The plastic canopy of a drone ends in a raw cut edge at front and rear, and just under it lies the rim of the belly tray. We want a strip there that covers the edge and closes the gap against spray.

The canopy's wall is 1.25 mm thick and leans 9°. Its edge runs straight for 548 mm between the corner radii and stands 1.5 mm above the tray's rim. At both ends the strip meets corner pieces that are 11 mm high, and should line up with them. The canopy is lifted off for service, so the strip has to stay on it. Sun, chemicals and a daily hose-down are certain; loads are nil. Each drone takes two, which makes 200 a year.

The section is the same all along, so this is an extruded profile cut to 548 mm. EPDM stands sun, water and dilute spray, and is soft enough to rest on the tray's rim. Oily concentrates swell it, so a splash of them has to be rinsed off at once.

It is a U, 3.65 mm wide and 11 high, to match the corner pieces. The slot is 1.05 mm wide for a 1.25 mm wall, so each side is pressed back 0.1 mm and grips. It is 9.5 mm deep. The two sides are 1.3 mm thick.

The closed end is 1.5 mm thick, exactly the distance from the canopy's edge to the tray's rim. The strip therefore fills that gap when the canopy is down. As the grip is light, it is also glued to the canopy and comes off with it.

CAD program (build123d, mm):

```python
"""End trim."""

from build123d import *

SKIN = 1.25
SHELL_X = 286
SHELL_R = 12
RIM = -12
TRIM_H, TRIM_WALL, SEAM = 11, 1.2, RIM - 1.5  # RIM and SEAM are the heights of the canopy's edge and of the tray's rim on the drone


def outline(corners, plane=Plane.XY):
    """A sketch through corners (u, v) or (u, v, radius)."""
    with BuildSketch(plane) as sketch:
        turn = sum(a[0] * b[1] - a[1] * b[0] for a, b in zip(corners, corners[1:] + corners[:1]))
        Polygon(*[c[:2] for c in corners[::1 if turn > 0 else -1]], align=None)
        for u, v, radius in (c for c in corners if len(c) > 2 and c[2]):
            fillet(sketch.vertices().sort_by_distance((u, v, 0))[0], radius)
    return sketch.sketch


TRIM_OUT, TRIM_GRIP = SKIN / 2 + TRIM_WALL, SKIN / 2 - 0.1
TRIM_SECTION = [(-TRIM_OUT, 0), (TRIM_OUT, 0), (TRIM_OUT, TRIM_H), (TRIM_GRIP, TRIM_H), (TRIM_GRIP, RIM - SEAM), (-TRIM_GRIP, RIM - SEAM), (-TRIM_GRIP, TRIM_H), (-TRIM_OUT, TRIM_H)]
END_TRIM_L = 2 * (SHELL_X - SHELL_R)
length = END_TRIM_L

with BuildPart() as trim:
    extrude(outline(TRIM_SECTION, Plane.YZ), length / 2, both=True)

result = trim.part
```
